This seal keeps water out of a small LED light on a sewer camera. It lies between a metal housing and its flat front plate.

Origin: the axis of the camera tube that the light straddles; y up.
- Housing recess: 1.3 mm deep, with metal-to-metal contact round its edge. Its outline is a 47 mm radius about (0, 6), cut flat at y = 1.5 with 5 mm corners, and notched by a 13 mm radius about the origin. The notch's corners are rounded to 3 mm.
- LED room to be kept dry: a curved slot 18 mm wide on a 33 mm radius about (0, 6), from 22.5° to 157.5°, with round ends.
- Four M2.5 screws cross the joint at (±41, 6) and (±7, 21). Their holes are open to water from behind.
- IP67, opened now and then for repair.
- 40 a year.

Four small screws cannot squeeze solid rubber round so long a joint, so I choose closed-cell foam sheet. It is 2 mm thick: when the plate lands on the housing's edge the foam is held at 1.3, a squeeze of 35%.

The shape is cut by laser, which needs no die for 40 a year. The outline stays 0.1 mm inside the recess, so that no foam is pinched under the metal edge.

The opening for the LEDs is 17 mm wide, half a millimetre inside the room's wall all round. It leaves a band of 5.4 mm along the outer arc, 4.9 of it gripped, which is the narrowest path from outside to the LEDs.

Water can also come up the screw holes. These are cut at 2.7 mm, and at least 6 mm of gripped foam remains between each of them and the room.

The part in build123d (millimetres):

```python
"""Lamp gasket."""

import math
from build123d import *

CLEAR = {1.6: 1.8, 2: 2.2, 2.5: 2.7, 3: 3.4, 4: 4.5, 5: 5.5, 6: 6.6, 8: 8.4}
GASKET_T = 2
GASKET_RIM = 1


def polar(r, angle, cx=0, cy=0): return cx + r * math.cos(math.radians(angle)), cy + r * math.sin(math.radians(angle))


SPLIT = 0.5
SOCKET_D = 24
HOOD_R = 48
HOOD_RISE = 6
HOOD_CORNER = 6
LED_R = 33
LED_ANGLES = (22.5, 67.5, 112.5, 157.5)
LED_ROOM_W = 18
FACE_SPOTS = [polar(r, a, 0, HOOD_RISE) for r, a in ((41, 0), (16.5, 65), (16.5, 115), (41, 180))]  # 6 mm of gasket lie between each screw's hole and the LEDs' room


def half_round(r, rise, corner, bore, foot=SPLIT):
    """A disc that is cut off just above the camera's axis and straddles the socket."""
    with BuildSketch() as shape:
        with Locations((0, rise)):
            Circle(r)
        with Locations((0, foot)):
            Rectangle(4 * r, 2 * r, align=(Align.CENTER, Align.MAX), mode=Mode.SUBTRACT)
        if corner:
            fillet(shape.vertices().group_by(Axis.Y)[0], corner)
        Circle(bore / 2, mode=Mode.SUBTRACT)
    return shape.sketch


def lamp_seat(inset):
    """The hood's face, so far within its edge."""
    with BuildSketch() as seat:
        add(half_round(HOOD_R - inset, HOOD_RISE, HOOD_CORNER - inset, SOCKET_D + 2 * inset, SPLIT + inset))
        fillet([v for v in seat.vertices() if abs(v.X) < SOCKET_D], 3)
    return seat.sketch


def led_arc(width):
    with BuildSketch() as arc:
        with BuildLine() as middle:
            CenterArc((0, HOOD_RISE), LED_R, LED_ANGLES[0], LED_ANGLES[-1] - LED_ANGLES[0])
        SlotArc(middle.edge(), width)
    return arc.sketch


with BuildPart() as gasket:
    with BuildSketch():
        add(lamp_seat(GASKET_RIM + 0.1))
        add(led_arc(LED_ROOM_W - 1), mode=Mode.SUBTRACT)
        with Locations(FACE_SPOTS):
            Circle(CLEAR[2.5] / 2, mode=Mode.SUBTRACT)
    extrude(amount=GASKET_T)

result = gasket.part
```
